On the left of a toy robot's head sits an ear pod with a thin upright antenna, whose tip may stand up to 18.8 mm above the head's centre, the datum here (x to the robot's left, front toward −y, z up). The head's two shells meet at y = 0 and close round it: their ear wall runs from x = 14.5 to 16.5, with a round-ended slot 6.2 mm high and 2.4 mm wide, centred at z = −0.2, and a microphone boom ends in a tongue that enters the pod's front, from y = −3.1 to −1.15, between x = 16.55 and 18.3, 2.9 mm high at z = −2.6. A child may pull the antenna upward with 70 N for 10 s or fall on it, so it must neither come off nor hurt an eye; 200,000 a year.

An antenna that is safe for an eye has to give way, yet hold 70 N. Hard TPU does both: it bends and springs back, and at 2 mm across it carries 70 / 3.14 = 22 MPa. Pod and antenna are one moulding, parted through the antenna, so there is no joint to fail. The tip is round and stands 18.8 mm above the datum.

The pod is 4.2 × 6.2 × 11.6 mm with edges rounded to 1.3 mm. A stem of 6 × 2.2 mm passes the slot, and behind the wall a flange 1.2 mm thick laps the slot by 1.2 mm all round. The head's shells close on it, so it needs no cement, which TPU takes badly. The stem carries about 6 MPa in shear and, with the antenna 1.5 mm outside the wall, 11.4 MPa in bending, reckoned where the boom's pocket cuts 0.5 mm into its lower front.

A pocket in the front takes the boom's tongue with 0.1 mm of room above and below. It is 2.5 mm deep, which leaves about 0.5 mm behind the tongue for the scar of its gate.

The model, in FreeCAD:

```python
"""Left ear pod."""

import FreeCAD as App
import Part
from FreeCAD import Vector

WALL = 1.2
THIN = 1.0
FIT, SLIP = 0.05, 0.1  # a step for the flange's play and the antenna's taper; room a side between two mouldings
SCAR = 0.5  # room left for a gate's scar
HEAD_Z = 76.2
EAR_FLAT_X = 16.1
POD_X = 16.5
POD_SIZE, POD_Z, POD_EDGE_R = (4.2, 6.2, 11.6), -0.2, 1.3
STEM_W, STEM_H, STEM_LAP = 2.2, 6, 1.3
EAR_WALL = 1.6
ANTENNA_X, ANTENNA_D, ANTENNA_TOP = 18, 2, 95
BOOM_Z = -2.6
BOOM_T = 1.6
BOOM_ROOT_H = 2.9
BOOM_TONGUE = 2
BOOM_SIDE = [(17.2, -10), (18.3, -3.1)]  # the boom's outer face on its way back to the pod: x, y


def stem_outline(x, grow=0):
    r = STEM_W / 2 + grow
    low = POD_Z - (STEM_H - STEM_W) / 2
    high = POD_Z + (STEM_H - STEM_W) / 2
    a, b = Vector(x, r, low), Vector(x, r, high)
    c, d = Vector(x, -r, high), Vector(x, -r, low)
    return Part.Face(Part.Wire([
        Part.LineSegment(a, b).toShape(),
        Part.Arc(b, Vector(x, 0, high + r), c).toShape(),
        Part.LineSegment(c, d).toShape(),
        Part.Arc(d, Vector(x, 0, low - r), a).toShape(),
    ]))


socket = True

inside = EAR_FLAT_X - EAR_WALL - 3 * FIT
pod = Part.makeBox(*POD_SIZE, Vector(POD_X, -POD_SIZE[1] / 2, POD_Z - POD_SIZE[2] / 2))
# every edge but those of the face towards the head
pod = pod.makeFillet(POD_EDGE_R, [e for e in pod.Edges if e.CenterOfMass.x > POD_X + 0.01])

tip = ANTENNA_TOP - HEAD_Z - ANTENNA_D / 2
antenna = Part.makeCone(ANTENNA_D / 2 + 2 * FIT, ANTENNA_D / 2, tip, Vector(ANTENNA_X, 0, 0))
antenna_end = Part.makeSphere(ANTENNA_D / 2, Vector(ANTENNA_X, 0, tip), Vector(0, 0, 1), 0, 90, 360)

stem = stem_outline(inside).extrude(Vector(POD_X - inside, 0, 0))
flange = stem_outline(inside, STEM_LAP).extrude(Vector(-WALL, 0, 0))
pod = pod.multiFuse([antenna, antenna_end, stem, flange]).removeSplitter()

if socket:
    x, y = BOOM_SIDE[-1]
    size = Vector(BOOM_T + THIN, BOOM_TONGUE + SCAR + THIN, BOOM_ROOT_H + 2 * SLIP)
    corner = Vector(x + SLIP - size.x, y + BOOM_TONGUE + SCAR - size.y, BOOM_Z - size.z / 2)
    pod = pod.cut(Part.makeBox(size.x, size.y, size.z, corner)).removeSplitter()

result = pod
Part.show(result)
```
